- Four of these hold a robot's neck deck above the torso's shelf. 20 a year.
- The two plates are 3 mm thick and their facing sides stand 121 mm apart. Each has a 4.5 mm hole on the post's axis.
- A 50 N push on the robot's crown puts up to 160 N along one post, in either direction, and 12.5 N across it.
- The deck must come out level, as it carries the neck's bearings.
- Cable grommets and boards stand close by: keep within 7.5 mm of the axis.

A round bar with a thread in each end does the whole job, and the plates' holes suit M4 screws from outside. I turn it from 12.7 mm bright bar in 6061: the outside needs no cut, and it stays inside the 7.5 mm radius.

Length matters most. Both ends are faced to 121 mm, so that four posts hold the deck level. Each end has 10 mm of M4 thread in a 13 mm deep hole, and a 0.5 mm chamfer.

The side load bends the post like a leg fixed at both ends: 12.5 x 60.5 = 756 N mm. At the threaded end the section is 199 mm³, so that is under 4 MPa. Strength would allow a thinner bar; the width serves as a broad seat under each plate.

The model, in CadQuery:

```python
"""Post."""

import cadquery as cq

TAP_DRILL, M4_THREAD, M4_DRILLED = {3: 2.5, 4: 3.3}, 10, 13  # blind M4 holes
POST_D = 12.7
POST_L = 121
LEAD_IN = 0.5

result = (
    cq.Workplane("XY")
    .circle(POST_D / 2)
    .extrude(POST_L)
    .edges("%CIRCLE")
    .chamfer(LEAD_IN)
    .faces("<Z")
    .workplane()
    .cboreHole(TAP_DRILL[4], 4, M4_THREAD, M4_DRILLED)
    .faces(">Z")
    .workplane()
    .cboreHole(TAP_DRILL[4], 4, M4_THREAD, M4_DRILLED)
)
```
